Two cameras measure depth by comparing their views, so they must not shift against each other after calibration. This part joins them inside a nylon camera head.
- Cameras: 29 x 29 x 30 mm, 110 g each with lens, side by side at 100 mm centres
- Each has two M3 threads in its underside, 5 mm deep, 16 mm apart from front to back
- The head offers two M4 screws from below, 40 mm apart on the centre line, which reach 4.5 mm into this part
- It goes in from the front, with both cameras on it, through a tunnel 158 mm wide
- Temperature changes of 20 K during a day; vibration from driving
- 20 a year

Fixed straight to the nylon, the cameras would drift: over 100 mm and 20 K nylon grows about 0.2 mm, aluminium 0.05 mm. So both sit on one aluminium bar, and the pair can be calibrated on the bench and fitted as a unit.

I take 30 x 6 mm flat bar of 6061-T6, as deep as the cameras, and saw it to 136 mm. That supports both cameras over their full width and leaves 11 mm at each end of the tunnel.

Four holes of 3.4 mm take the M3 screws from below; with 10 mm screws, 4 mm reach into each camera, short of the thread's end. Two M4 threads on the centre line take the head's screws. At 6 mm thick they hold the full 4.5 mm that the screws offer, and the screws' ends stay below the cameras.

Nothing is milled: saw, drill, tap and tumble.

CAD program (build123d, mm):

```python
"""Stereo bar."""

from build123d import *

BASELINE = 100
STEREO_BAR, STEREO_SCREWS, CAMERA_SCREWS = (136, 30, 6), 40, 16
CLEAR = {3: 3.4, 4: 4.5, 5: 5.5, 6: 6.6, 8: 9}
RISE = (Align.CENTER, Align.CENTER, Align.MIN)
BOTH = (-1, 1)


def grid(size):
    """The four corners of a rectangle about the origin."""
    return [(a * size[0] / 2, b * size[1] / 2) for a in BOTH for b in BOTH]


CAMERA_HOLES = grid((BASELINE, CAMERA_SCREWS))
STEREO_TAPS = [(side * STEREO_SCREWS / 2, 0) for side in BOTH]

with BuildPart() as bar:
    Box(*STEREO_BAR, align=RISE)
    with Locations(*CAMERA_HOLES):
        Hole(CLEAR[3] / 2)
    with Locations(*STEREO_TAPS):
        Hole(4 / 2)

result = bar.part
```
